- Carries a mower's blade carrier on the engine's vertical crankshaft; 600 a year.
- Datum: the lower face of a belt pulley on the same shaft. This part seats against it. Distances are downward.
- Shaft: 25 mm in diameter, ending at 44 mm. Its 8 × 7 mm key stands 3 mm proud and reaches to 40 mm.
- Carrier: 6 mm plate, upper face at 41.8 mm, with a 35.3 mm centre hole and two 11 mm holes for M10 bolts, 34 mm from the axis.
- An M10 centre bolt at 45 N m, with a 45 mm washer under the carrier, clamps the whole stack upward.
- A fixed cover at 14 to 16 mm has a 50 mm hole.
- Load: 19 N m at 3,200 rpm. If one blade folds back, the other pulls 2.75 kN sideways.
- Wet grass and grit.

Balance at 3,200 rpm asks for bore, pilot and carrier face true to each other, so the hub is turned from a C45 blank. The keyway is then broached through the 25 mm bore.

A 45 mm boss runs up through the cover's 50 mm hole with 2.5 mm of clearance. Below the cover it widens to a 90 mm flange, 12 mm thick, which keeps the carrier square and gives two M10 threads their depth. A 3 mm radius joins flange and boss.

A 35 mm pilot centres the carrier and takes the sideways pull: 2,750 / (35 × 4.5) = 17 MPa. It is 5 mm long in a 6 mm plate, so the centre washer presses on the carrier and not on the pilot's end.

The key carries 19 / 0.0125 = 1,520 N. About 36 mm of its straight length lies in the hub, so it bears 1,520 / (3 × 36) = 14 MPa.

The model, in build123d:

```python
"""Blade hub. z = 0 is the flange's face on the carrier, 41.8 below the pulley's lower face, and z points up."""

from math import acos, sin, tan
from build123d import *

PLATE_T = 6
LEAD_IN = 0.5
KEY_PLAY, KEY_TOP_PLAY = 0.06, 0.3  # hubs' keyways, D10
CUT_HEIGHT = 175
SEAT_Z = 250
CRANKSHAFT_D = 25
CRANK_KEY_W = 8
CRANK_KEY_RISE = 3
PULLEY_W = 20
PULLEY_DROP = 4
PULLEY_Z = SEAT_Z - PULLEY_DROP - PULLEY_W
BLADE_T = 3
CARRIER_Z = CUT_HEIGHT + BLADE_T + 0.2
BLADE_HUB_Z = CARRIER_Z + PLATE_T
BLADE_HUB_L, BLADE_HUB_D, BLADE_HUB_FLANGE_D, BLADE_HUB_FLANGE_T = PULLEY_Z - BLADE_HUB_Z, 45, 90, 12
PILOT_D, PILOT_L, CARRIER_BOLT_R = 35, 5, 34


def outline(points, plane=Plane.XY):
    """A polygon; a corner given as (x, y, r) is rounded."""
    corners = []
    for before, (x, y, *r), after in zip(points[-1:] + points[:-1], points, points[1:] + points[:1]):
        p = Vector(x, y)
        u, v = (Vector(*before[:2]) - p).normalized(), (Vector(*after[:2]) - p).normalized()
        half = acos(u.dot(v)) / 2
        corners.append([p + u * r[0] / tan(half), p + (u + v).normalized() * r[0] * (1 / sin(half) - 1), p + v * r[0] / tan(half)] if r and r[0] else [p])
    with BuildSketch(plane) as sketch:
        with BuildLine():
            for corner, following in zip(corners, corners[1:] + corners[:1]):
                if len(corner) == 3:
                    ThreePointArc(*corner)
                Line(corner[-1], following[0])
        make_face()
    return sketch.sketch


def turned(points):
    """Half of a round piece's section, as (radius, z)."""
    return outline(points, Plane.XZ)


def keyway(bore, width, rise):
    """The sketch of a keyway along x."""
    half, top = (width + KEY_PLAY) / 2, bore / 2 + rise + KEY_TOP_PLAY
    return outline([(0, -half), (top, -half), (top, half), (0, half)])


b, pilot, flange, boss = CRANKSHAFT_D / 2, PILOT_D / 2, BLADE_HUB_FLANGE_D / 2, BLADE_HUB_D / 2
with BuildPart() as part:
    revolve(turned([(b, -PILOT_L), (pilot - LEAD_IN, -PILOT_L), (pilot, LEAD_IN - PILOT_L), (pilot, 0), (flange - LEAD_IN, 0), (flange, LEAD_IN), (flange, BLADE_HUB_FLANGE_T),
                    (boss, BLADE_HUB_FLANGE_T, 3), (boss, BLADE_HUB_L - LEAD_IN), (boss - LEAD_IN, BLADE_HUB_L), (b + LEAD_IN, BLADE_HUB_L), (b, BLADE_HUB_L - LEAD_IN)]), Axis.Z)
    extrude(keyway(CRANKSHAFT_D, CRANK_KEY_W, CRANK_KEY_RISE), BLADE_HUB_L, both=True, mode=Mode.SUBTRACT)
    with Locations((0, CARRIER_BOLT_R), (0, -CARRIER_BOLT_R)):
        Hole(5)

result = part.part
```
